All positions are from the centre of a fixed wheel axle; the arm's pivot lies 100 mm ahead and 39 mm below.

- Job: clamp the axle of a hub motor on its trailing arm, and pass the suspension springs' force to that arm.
- Axle: 16 mm, with flats 14 mm apart, top and bottom. Motor torque peaks at 13 N m.
- Arm: 40 mm wide. It holds the lower flat; its top face lies 1 mm below centre, with M6 threads 16 mm ahead and behind.
- Springs: a 30 mm coil with a 22 mm rubber spring inside, standing 16.5 mm above centre round a fixed 10 mm upright rod, 45 mm behind. Together they press with up to 500 N.
- Travel: 4.3° down, 3.6° up. A 25 mm rubber washer round the rod, its top 12 mm below centre, ends the fall.
- Quantity: 300 a year, for indoor use.

One bar does three jobs: clamp, spring seat and stop. It is milled from 6061-T6, 40 x 87 x 19 mm, from below and then from above.

The underside stays 0.5 mm clear of the arm, so the two M6 screws squeeze the axle's flats and not the arm. The groove is therefore 7.5 mm deep and 16.2 mm wide.

The tail runs 64 mm behind the axle. A channel 31 mm wide and 2 mm deep centres the coil sideways. As the arm swings, the tail shifts about 4 mm fore and aft past the fixed rod, so the rod passes through a slot of 20 x 11.5 mm. A round recess would drag the coil's foot along: its 2.5 mm wire leaves 1.5 mm round the rubber spring, which sits tight on the rod, and the recess would give 0.5 mm more, so near both ends of the travel the coil would dig almost 2 mm into the rubber and chafe it. The channel therefore runs from 25 mm behind the axle out through the tail's end, and the coil can stay round the rod: over the whole travel its foot needs the stretch from 26.2 to 63.8 mm. Friction can lean the foot on the rubber, but then it slides. The flat underside meets the rubber washer at the end of the fall.

The spring force bends the cap most over the groove, where 11.5 mm remain: about 20 N m / 882 mm³ = 23 MPa. Screws tightened to 5 kN each add 5,000 N x 12 mm / 882 mm³ = 68 MPa, and the alloy yields at about 275.

The model, in build123d:

```python
"""Axle cap. Draws the axle's flats down on the arm, and its tail takes both springs and the droop stop; its underside, z = 0, stays clear of the arm."""

from build123d import *

ON = (Align.CENTER, Align.CENTER, Align.MIN)
CLEAR = {3: 3.4, 4: 4.5, 5: 5.5, 6: 6.6, 8: 9}  # clearance holes
WHEEL_R = 85
AXLE_D = 16
AXLE_FLATS = 14
ARM_W = 40
SEAT_BLOCK = 46
SEAT_GROOVE = 6
CAP_TAIL, CAP_H, CAP_GAP, CAP_SCREWS = 64, 19, 0.5, 16
GUIDE_Y = 45
GUIDE_SLOT = (20, 11.5)
SPRING_D = 30
SPRING_SEAT = 2
SEAT_START = 25  # the coil's channel runs from here out through the tail's end
BLOCK_TOP = WHEEL_R - AXLE_FLATS / 2 + SEAT_GROOVE
CAP_Z = BLOCK_TOP + CAP_GAP
GROOVE_W = AXLE_D + 0.2
CAP_GROOVE = WHEEL_R + AXLE_FLATS / 2 - CAP_Z

with BuildPart() as cap:
    with Locations((0, (CAP_TAIL - SEAT_BLOCK / 2) / 2)):
        Box(ARM_W, CAP_TAIL + SEAT_BLOCK / 2, CAP_H, align=ON)
    Box(ARM_W, GROOVE_W, CAP_GROOVE, align=ON, mode=Mode.SUBTRACT)
    with GridLocations(0, 2 * CAP_SCREWS, 1, 2):
        Hole(CLEAR[6] / 2)
    with BuildSketch():
        with Locations((0, GUIDE_Y)):
            SlotOverall(*GUIDE_SLOT, rotation=90)
    extrude(amount=CAP_H, mode=Mode.SUBTRACT)
    with BuildSketch(Plane.XY.offset(CAP_H)):
        with Locations((0, CAP_TAIL)):
            SlotOverall(2 * (CAP_TAIL - SEAT_START), SPRING_D + 1, rotation=90)  # the coil stays round the rod while the tail shifts under it
    extrude(amount=-SPRING_SEAT, mode=Mode.SUBTRACT)

result = cap.part
```
